Between body and thigh of a walking robot's right leg, this link swings 45° each way about an upright hip axis, the datum (x outward, y forward, z up from the hip servo's ears). That servo reaches down to z = −15.9. Its single-arm horn has a 6.8 mm hub from z = 11.3 to 15 and a 1.5 mm thick arm on top, with a tip screw 14.8 mm out. Below, a 6 mm hole in the body starts at z = −20.8 and is 4.2 mm deep. The link carries the thigh servo, case 22.8 × 12.2 mm and 15.9 mm deep behind the ears, upright with its long end down, shaft forward at x = 29.5, z = 4.5 and ears at y = 5. On the same axis the thigh's rear cheek has a 6 mm bore from y = −15.4 to −20.2. A stumble puts 7 N on the foot, 101 mm from the hip. Sixty are needed a year, for indoor use.

The stumble's 7 × 101 = 707 N mm is best taken by two supports far apart. An upper arm holds the horn and a lower arm passes 0.5 mm under the servo with a 5.6 mm pin; they stand 36 mm apart, so each takes 20 N sideways. The upper arm also carries the 7 N. At its root, 18 mm out, that gives 7 × 18 / (8 × 4.8² / 6) = 4 MPa.

The body is an 8 mm thick PLA plate, printed with the servo's seat on the bed so that both arms bend along the layers. The upper arm widens round the horn, which lies in a close pocket; the hub's slot is open at the end, so the leg slides on from outside.

A wall and a 3.1 mm tab reach behind the thigh servo, with 0.4 mm to spare, and carry the second pin. That pin prints upright, across the layers, but half of 7 N bends it with less than 1 MPa.

The model, in CadQuery:

```python
"""Right hip block."""

import cadquery as cq

LEAD_IN = 0.4
SERVO_L, SERVO_W = 22.8, 12.2
SERVO_AXIS = 6.1  # from the nearer end of the case
SERVO_MID = SERVO_AXIS - SERVO_L / 2
EAR_PITCH = 27.8
EAR_HOLES = (SERVO_MID + EAR_PITCH / 2, SERVO_MID - EAR_PITCH / 2)
SEAT_PLAY = 0.25  # round the case
SEAT_SIDE = SERVO_W / 2 + SEAT_PLAY
SEAT_NEAR, SEAT_FAR = SERVO_AXIS + SEAT_PLAY, SERVO_AXIS - SERVO_L - SEAT_PLAY
PRONG_W = 5
HORN_HUB_D, HORN_TIP_D, HORN_REACH = 6.8, 4.2, 14.8
HORN_LOW, HORN_TOP, HORN_T = 11.3, 15, 1.5
HORN_PLAY = 0.1  # a side: a push fit, so that the pocket and not the arm screw takes a knock
CHEEK_T = 4.8
CHEEK_TOP = HORN_LOW + CHEEK_T
ARM_SCREW_BOSS = (3.4, 2, 1.6)  # radii and height; under the upper arm it buries the arm screw's point
EAR_SCREW = (2, 8)
ARM_SCREW = (1.7, 5)
PILOT = 0.8  # of a screw's diameter
PIN_D = 5.6
PIN_L = 4.4
TAB_R, TAB_IN, TAB_OUT = 6, -11.3, -14.4  # the tab behind a servo that carries the pin
COXA = 29.5
COXA_RISE = 4.5
EAR_FACE = 5  # y of the face that the thigh servo is screwed to
BLOCK_T, BLOCK_WEB, BLOCK_FLARE = 8, 5, 6.6
UPPER_ARM_TAIL, FLARE_FROM, FLARE_TO = 7, 12, 22
LOWER_ARM_TOP, LOWER_ARM_T, LOWER_ARM_R = -16.4, 3.8, 5
LOWER_ARM_LOW = LOWER_ARM_TOP - LOWER_ARM_T
BLOCK_KNEE, IDLER_WALL = 2.2, 3.1
FORK_IDLER = TAB_OUT - 1


def side_plane(y):
    """The plane at y in which side views are drawn; it is extruded toward -y."""
    return cq.Workplane("XZ", origin=(0, y, 0))


def both_sides(half):
    return [*half, *((x, -y) for x, y in reversed(half))]


def horn_outline(play=0.0):
    hub, tip = HORN_HUB_D / 2 + play, HORN_TIP_D / 2 + play
    arm = both_sides([(0, hub - 0.4), (HORN_REACH, tip)])
    return (
        cq.Sketch()
        .circle(hub)
        .polygon([*arm, arm[0]])
        .push([(HORN_REACH, 0)])
        .circle(tip - 0.01)
        .reset()
        .clean()
    )


def horn_seat():
    """What the upper arm gives up for the horn, in the hip servo's frame: the pocket, the open slot for the hub, and the arm screw's pilot."""
    slot_w = HORN_HUB_D + 2 * HORN_PLAY + 0.1
    pocket = (
        cq.Workplane("XY", origin=(0, 0, HORN_TOP - HORN_T))
        .placeSketch(horn_outline(HORN_PLAY))
        .extrude(CHEEK_T)
    )
    openings = (
        cq.Workplane("XY", origin=(0, 0, HORN_LOW - 2))
        .pushPoints([(-UPPER_ARM_TAIL / 2, 0)])
        .slot2D(UPPER_ARM_TAIL + slot_w, slot_w)
        .pushPoints([(HORN_REACH, 0)])
        .circle(PILOT * ARM_SCREW[0] / 2)
        .extrude(2 * CHEEK_T)
    )
    return pocket.union(openings)


def arm_screw_boss():
    root, tip, height = ARM_SCREW_BOSS
    return cq.Workplane(
        obj=cq.Solid.makeCone(tip, root, height, pnt=cq.Vector(HORN_REACH, 0, HORN_LOW - height))
    )


def fork_pin():
    """The pin that a thigh's idler cheek runs on, standing on its tab."""
    return (
        cq.Workplane("XZ", origin=(COXA, TAB_OUT, COXA_RISE))
        .circle(PIN_D / 2)
        .extrude(TAB_OUT - FORK_IDLER + PIN_L)
        .faces("<Y")
        .edges()
        .chamfer(LEAD_IN)
    )


def make_right_hip_block():
    web_out, tip = COXA - SEAT_SIDE, COXA + SERVO_W / 2
    web_in, back = web_out - BLOCK_WEB, EAR_FACE - BLOCK_T
    seat_top, seat_low = COXA_RISE + SEAT_NEAR, COXA_RISE + SEAT_FAR
    prong_low = seat_low - PRONG_W

    # upper arm, web, the servo's two prongs, lower arm
    block = (
        side_plane(EAR_FACE)
        .polyline([
            (-UPPER_ARM_TAIL, HORN_LOW), (-UPPER_ARM_TAIL, CHEEK_TOP), (tip - 1.5, CHEEK_TOP), (tip, CHEEK_TOP - 1.5),
            (tip, seat_top), (web_out, seat_top), (web_out, seat_low), (tip, seat_low), (tip, prong_low + 1.5), (tip - 1.5, prong_low),
            (web_in + BLOCK_KNEE, prong_low), (web_in, LOWER_ARM_LOW), (0, LOWER_ARM_LOW), (0, LOWER_ARM_TOP),
            (web_in - BLOCK_KNEE, LOWER_ARM_TOP), (web_in, LOWER_ARM_TOP + BLOCK_KNEE), (web_in, HORN_LOW - 1.5), (web_in - 1.5, HORN_LOW),
        ])
        .close()
        .extrude(BLOCK_T)
    )

    # the upper arm widens round the horn
    flare = (
        cq.Workplane("XY", origin=(0, 0, HORN_LOW))
        .polyline([
            (-UPPER_ARM_TAIL, back), (-UPPER_ARM_TAIL, 1.2 - BLOCK_FLARE), (0, -BLOCK_FLARE),
            (FLARE_FROM, -BLOCK_FLARE), (FLARE_TO, back),
        ])
        .close()
        .extrude(CHEEK_T)
    )

    lower_arm = cq.Workplane("XY", origin=(0, 0, LOWER_ARM_TOP))
    lower_arm_end = lower_arm.circle(LOWER_ARM_R).extrude(-LOWER_ARM_T)
    lower_pin = (
        lower_arm.circle(PIN_D / 2)
        .extrude(-(LOWER_ARM_T + PIN_L))
        .faces("<Z")
        .edges()
        .chamfer(LEAD_IN)
    )

    # the wall beside the thigh servo
    wall = (
        side_plane(back)
        .center(web_out - IDLER_WALL / 2, COXA_RISE)
        .rect(IDLER_WALL, 2 * TAB_R)
        .extrude(back - TAB_OUT)
    )

    # and the tab behind it
    tab = (
        side_plane(TAB_IN)
        .center(COXA, COXA_RISE)
        .circle(TAB_R)
        .extrude(TAB_IN - TAB_OUT)
        .union(
            side_plane(TAB_IN)
            .center(COXA - SEAT_SIDE / 2, COXA_RISE)
            .rect(SEAT_SIDE, 2 * TAB_R)
            .extrude(TAB_IN - TAB_OUT)
        )
    )

    ear_pilots = (
        side_plane(EAR_FACE)
        .pushPoints([(COXA, COXA_RISE + z) for z in EAR_HOLES])
        .circle(PILOT * EAR_SCREW[0] / 2)
        .extrude(BLOCK_T)
    )

    return (
        block.union(flare)
        .union(lower_arm_end)
        .union(lower_pin)
        .union(wall)
        .union(tab)
        .union(fork_pin())
        .union(arm_screw_boss())
        .cut(horn_seat())
        .cut(ear_pilots)
    )


result = make_right_hip_block()
```
